- Frame on top of a sealed steel electronics box; the lid is screwed to it over a foam gasket.
- Datum: the box's middle. The box is 290 mm (x) by 374 mm (y) outside, with steel walls 1.5 mm thick at x = ±145 and 4 mm at y = ±187.
- A mounting plate of 244 × 328 mm, carrying the electronics, is lowered through the frame.
- The lid takes M5 screws. It comes off in place, with a hand driver from above.
- A frame girder passes close over the box, from y = −62 to 30, along its full width in x. No tool reaches a screw there.
- Hose water must stay out.
- One box on each side of the robot: 40 a year.

The opening has to pass a 244 × 328 mm plate. A band 20 mm wide leaves 250 × 334 mm, so 3 mm are free all round, and it still gives the gasket a broad seat.

The frame is laser-cut from 5 mm S235 and welded to the steel walls, which it stiffens. In 5 mm an M5 thread has six turns, so the lid needs neither nuts nor inserts. But the holes run right through the frame and open inside the box's walls, so water under a screw's head could follow the thread in. The screws therefore go in with thread locker, which seals the threads, and get it afresh each time the lid has been off.

Ten threads hold the lid: three along each short side, and two more on each long side. Evenly spaced, some of these would land under the girder. I put them at y = ±72, which is 10 mm clear of it on one side and 42 on the other. The longest stretch between screws is then 144 mm.

The part in OpenSCAD (millimetres):

```openscad
// Short box rim.

$fn = 96;

box_size = [290, 374];
BOX_RIM_W = 20;
TAPPED_RIM_T = 5;
LID_END_SCREW = 72;  // on each side of the girder above

radius = 3;
hole = 5;
eps = 1;

function grid(us, vs) = [for (u = us, v = vs) [u, v]];

function lid_screws(size) =
    let (u = size[0] / 2 - BOX_RIM_W / 2,
         v = size[1] / 2 - BOX_RIM_W / 2,
         bays = round(u / 90 + 0.4))
    concat(grid([for (k = [0 : bays]) u * (2 * k / bays - 1)], [-v, v]),
           grid([-u, u], [-LID_END_SCREW, LID_END_SCREW]));

module block(size, thick, radius) {
    linear_extrude(thick)
        offset(r = radius)
            square([size[0] - 2 * radius, size[1] - 2 * radius], center = true);
}

module holes(diameter, spots, start, end) {
    for (p = spots)
        translate([p[0], p[1], start])
            cylinder(d = diameter, h = end - start);
}

// A flat frame.
module sheet_frame(outer, wide, thick, radius, hole, spots) {
    difference() {
        block(outer, thick, radius);
        translate([0, 0, -eps])
            block([outer[0] - 2 * wide, outer[1] - 2 * wide], thick + 2 * eps, radius);
        holes(hole, spots, -eps, thick + eps);
    }
}

sheet_frame(box_size, BOX_RIM_W, TAPPED_RIM_T, radius, hole, lid_screws(box_size));
```
